- Middle housing of a 750 W servo motor: it holds the stator, joins the two end pieces and sheds about 75 W.
- Datum: motor axis, front joint face at z = 0. The rear joint face is at z = 90 mm.
- End pieces: spigots 5 mm long, 72.95 mm in diameter in front and 73.95 mm behind, each with an O-ring for a bore 0.05 mm larger. Their flats are 80 mm apart.
- Stator: 74.025 to 74.115 mm in diameter, from z = 14 to 72.1, put in from the rear. Resin is poured round both winding ends, as far as z = 79.3.
- Four M4 tie bolts run right through at (35, 21) and its quarter turns.
- M6 screw heads, 10 mm across, and their keys pass outside at (±31.8, ±31.8).
- The stator must not turn under 7.1 N m, even when the housing is hot.
- IP55; 20,000 a year.

The section is the same from end to end, so I extrude it in 6063-T6, saw it to 90 mm and bore it. A channel at each corner, with a 6 mm radius, clears the M6 heads and keys. The ears beside the channels carry the tie bolts in 4.5 mm holes; four matching voids keep the walls even.

The extruded bore is 72 mm. I open it to 73 mm in front and 74 mm from z = 14, which leaves a 0.5 mm step for the stator to stop on. Away from the end chamfers, the thinnest wall, between the 74 mm bore and a bolt hole, is 1.6 mm.

At JS7 the stator is 0.01 to 0.13 mm tight in the cold frame, so the frame goes on warm. In service aluminium outgrows steel and the grip can vanish. Two pockets, 1 mm deep and 3 mm wide, are milled in the bore behind the stator; the resin fills them and keys it against turning. Chamfers at both ends lead the O-rings in.

CAD program (CadQuery, mm):

```python
"""Frame."""

import math
import cadquery as cq

SQUARE = 80
FRAME_AT = 14
BRACKET_AT = 104
CHANNEL = 26  # from the middle planes to the walls of the corner channels
CHANNEL_R = 6
EDGE_R = 2
LEAD_IN = 0.5
EAR = (35, 21)  # four of the ears beside the channels carry tie bolts; the holes in the other four, at COVER_SCREWS, stay empty
TIE_ANGLE = math.degrees(math.atan2(EAR[1], EAR[0]))
EAR_R = math.hypot(*EAR)
TIE_HOLE = 4.5
FRAME_L = BRACKET_AT - FRAME_AT
FRAME_BORE = 74
FRAME_FRONT_BORE = 73
FRAME_RAW_BORE = 72  # as extruded
LOCK_D, LOCK_W, LOCK_DEPTH = 20, 3, 1  # the potting fills two pockets, which hold the stator when the hot frame lets go
LOCK_AT, LOCK_ANGLE = 88.5, 18
STACK_AT = 28


def polar(radius, degrees):
    return radius * math.cos(math.radians(degrees)), radius * math.sin(math.radians(degrees))


def around(radius, count, first=0):
    return [polar(radius, first + 360 * k / count) for k in range(count)]


TIE_BOLTS = around(EAR_R, 4, TIE_ANGLE)
COVER_SCREWS = around(EAR_R, 4, -TIE_ANGLE)
LOCK_CENTRES = around((FRAME_BORE - LOCK_D) / 2 + LOCK_DEPTH, 2, LOCK_ANGLE)


def turned(*points):
    """A half section of (radius, z) points, revolved about z."""
    return cq.Workplane("XZ").polyline(points).close().revolve(360, (0, 0, 0), (0, 1, 0))


def body(length):
    """The body: four flats, and a channel at each corner."""
    return (
        cq.Workplane("XY")
        .rect(SQUARE, 2 * CHANNEL)
        .extrude(length)
        .union(cq.Workplane("XY").rect(2 * CHANNEL, SQUARE).extrude(length))
        .edges("|Z")
        .edges(cq.selectors.BoxSelector((-CHANNEL - 1, -CHANNEL - 1, -1), (CHANNEL + 1, CHANNEL + 1, length + 1)))
        .fillet(CHANNEL_R)
        .edges("|Z and (<X or >X or <Y or >Y)")
        .fillet(EDGE_R)
    )


FRAME_BORES = [(FRAME_BORE / 2 + LEAD_IN, FRAME_L), (FRAME_BORE / 2, FRAME_L - 2 * LEAD_IN), (FRAME_BORE / 2, STACK_AT - FRAME_AT), (FRAME_FRONT_BORE / 2, STACK_AT - FRAME_AT),
               (FRAME_FRONT_BORE / 2, 2 * LEAD_IN), (FRAME_FRONT_BORE / 2 + LEAD_IN, 0)]

frame = (
    body(FRAME_L)
    .faces(">Z")
    .workplane(origin=(0, 0, FRAME_L))
    .hole(FRAME_RAW_BORE)
    .faces(">Z")
    .workplane(origin=(0, 0, FRAME_L))
    .pushPoints(TIE_BOLTS + COVER_SCREWS)  # a void in each ear keeps the walls even
    .hole(TIE_HOLE)
)
frame = frame.cut(turned((0, FRAME_L), *FRAME_BORES, (0, 0)))
frame = frame.cut(
    cq.Workplane("XY", origin=(0, 0, LOCK_AT - FRAME_AT))
    .pushPoints(LOCK_CENTRES)
    .circle(LOCK_D / 2)
    .extrude(LOCK_W)
)

result = frame
```
